- One of two walls that hold a robot's column at its foot, and carry the lift's belt pulley between them.
- x from the turning axis, y from the column's mid-plane, z from the floor.
- Column: front face y = -30, x = -60 to -10, cross holes for M6 at x = -52 and -18, z = 203 and 235. A 0.46 shim lies in front of it.
- Foot plate: top z = 172; groove 2 deep, y = -40 to -30; M5 screws from below at x = -50, -20 and 26.
- Bearing 12 x 24 x 6, x = 15, z = 208, inner face y = -32. It goes in from outside, after the shaft.
- Rubber bumper, M6 stud, on a level face z = 243 at x = 41.5; about 2 kN.
- Servo drive flat on the outside, over the M6 screws: M3 at x = -48 and 0, z = 219.
- A cable is drawn through with its plug, which needs a 20 mm opening at x = -1, z = 183.
- Above z = 243 the lift carriage leaves x = -65 to 21 free.
- Tilt in a crash: 500 N m, shared with the other wall, 70 mm away.
- 150 a year.

Everything here lies in one upright plane, so a milled plate does it: 10 mm at the foot, where it fills the groove, and 9.54 above, which leaves the shim its room.

The crash puts 500 N m / 70 mm = 7.1 kN on three M5 screws, 2.4 kN each; they get 13.5 mm of thread. The plate rises to z = 276, so it grips 104 mm of column.

The bearing seat is bored from outside, 8 deep, and stops on a 1.5 mm lip at y = -32. The 21 mm hole through the lip passes the shaft. The M6 heads are sunk by 6.2, so the servo drive lies flat over them.

For the bumper, the edge grows a nose to x = 51, with a 45 degree underside. Its thread sits in the middle of the thickness. Above the nose the plate steps back to x = 20, out of the carriage's way. A 1.5 mm chamfer on the inner top edge leads the column in.

The model, in CadQuery:

```python
"""Front cheek."""

import cadquery as cq


def grid(us, vs):
    return [(u, v) for u in us for v in vs]


def shifted(points, du, dv):
    return [(u + du, v + dv) for u, v in points]


def both(*sizes):
    """Each size to either side of the middle."""
    return [side * size for size in sizes for side in (-1, 1)]


PITCH = {2: 0.4, 2.5: 0.45, 3: 0.5, 4: 0.7, 5: 0.8, 6: 1.0}  # ISO 261 coarse
CLEARANCE = {2: 2.4, 2.5: 2.9, 3: 3.4, 4: 4.5, 5: 5.5, 6: 6.6, 8: 9}  # ISO 273 medium
COUNTERBORE = {2: 4.4, 2.5: 5.2, 3: 6.2, 4: 7.6, 5: 9.2, 6: 10.8}
LEAD_IN = 0.4  # chamfer on bores, spigots and shaft ends
SEAT_GRIP = 0.01  # bearing seats: k5 on shafts, N7 in bores
ENTRY = 1.5  # chamfer that leads the column in
DECK_Z = 145
DRIVE_HOLES = grid(both(24), [0])
MOUNT_T = 8
FLANGE_T = 8
FOOT_Z = DECK_Z + MOUNT_T + 1 + FLANGE_T
FOOT_X = (-60, 36)
FOOT_BASE = 10
CHEEK_T = 10
COLLAR_TOP = 276
COLLAR_X = 20
COLUMN_X = -35
COLUMN_D = 60
COLUMN_FOOT = FOOT_Z + FOOT_BASE
COLUMN_BOLTS, BOLT_SINK = grid((COLUMN_X - 17, COLUMN_X + 17), (203, 235)), 6.2
SHIM_T = 0.46  # between column and front cheek
BELT_X = 15
PULLEY_Z = 208
LIFT_BEARING = (12, 24, 6)
LIFT_SHOULDER = 32
CHEEK_OUT, CHEEK_FOOT = COLUMN_D / 2 + CHEEK_T, COLUMN_FOOT - 2
CHEEK_SCREWS = grid((-50, -20, 26), [0])  # along the middle of the cheek's thickness
CASE_X = (-58, 10)
CASE_HOLES = shifted(DRIVE_HOLES, sum(CASE_X) / 2, 219)
FEED_AT = (-1, 183)
FEED_D = 20
BUMPER_X, BUMPER_LEDGE, BUMPER_SEAT = 41.5, 243, 9.5  # the bumper's middle, the level of its face, and how far the nose reaches past that middle
LOWER_BUMPER = (BUMPER_X, (CHEEK_T - SHIM_T) / 2 - CHEEK_OUT)


def tapped(body, plane, points, m, depth):
    """A blind thread, drilled two pitches deeper."""
    for d, deep in ((m, depth), (m - PITCH[m], depth + 2 * PITCH[m])):
        body = body.copyWorkplane(cq.Workplane(plane)).pushPoints(points).hole(d, deep)
    return body


tip = BUMPER_X + BUMPER_SEAT
# x, z and corner radius
corners = [
    (FOOT_X[0], CHEEK_FOOT, 0),
    (FOOT_X[1], CHEEK_FOOT, 0),
    (FOOT_X[1], BUMPER_LEDGE - 30, 7),
    (tip, BUMPER_LEDGE - 15, 3),
    (tip, BUMPER_LEDGE, 1),
    (COLLAR_X, BUMPER_LEDGE, 7),
    (COLLAR_X, COLLAR_TOP, 3),
    (FOOT_X[0], COLLAR_TOP, 3),
]
part = (
    cq.Workplane("XZ", origin=(0, -COLUMN_D / 2, 0))
    .polyline([(x, z) for x, z, r in corners])
    .close()
    .extrude(CHEEK_T)
)
for x, z, r in corners:
    if r:
        middle = (x, CHEEK_T / 2 - CHEEK_OUT, z)
        part = part.edges("|Y").edges(cq.selectors.NearestToPointSelector(middle)).fillet(r)

# bearing of the belt pulley
outside = cq.Workplane("XZ", origin=(0, -CHEEK_OUT, 0))
part = (
    part.copyWorkplane(outside)
    .pushPoints([(BELT_X, PULLEY_Z)])
    .cboreHole(LIFT_BEARING[1] - 3, LIFT_BEARING[1] - SEAT_GRIP, CHEEK_OUT - LIFT_SHOULDER)
    .faces("<Y")
    .edges(cq.selectors.RadiusNthSelector(-1))
    .chamfer(LEAD_IN)
)

part = (
    part.copyWorkplane(outside)
    .pushPoints(COLUMN_BOLTS)
    .cboreHole(CLEARANCE[6], COUNTERBORE[6], BOLT_SINK)
)
part = part.copyWorkplane(outside).pushPoints(CASE_HOLES).hole(3)
part = part.copyWorkplane(outside).pushPoints([FEED_AT]).hole(FEED_D)

underside = cq.Plane(
    origin=(0, CHEEK_T / 2 - CHEEK_OUT, CHEEK_FOOT), xDir=(1, 0, 0), normal=(0, 0, -1)
)
part = tapped(part, underside, CHEEK_SCREWS, 5, 13.5)
ledge = cq.Plane(origin=(0, 0, BUMPER_LEDGE), xDir=(1, 0, 0), normal=(0, 0, 1))
part = tapped(part, ledge, [LOWER_BUMPER], 6, 9)

# room for the shim, and the chamfer above it
inside = -COLUMN_D / 2 - SHIM_T
part = part.cut(
    cq.Workplane("XY", origin=(FOOT_X[0], inside, COLUMN_FOOT)).box(
        tip - FOOT_X[0], -inside, COLLAR_TOP - COLUMN_FOOT, centered=False
    )
)
part = part.cut(
    cq.Workplane("YZ", origin=(FOOT_X[0], 0, 0))
    .polyline([(inside, COLLAR_TOP), (inside - ENTRY, COLLAR_TOP), (inside, COLLAR_TOP - ENTRY)])
    .close()
    .extrude(FOOT_X[1] - FOOT_X[0])
)

result = part
```
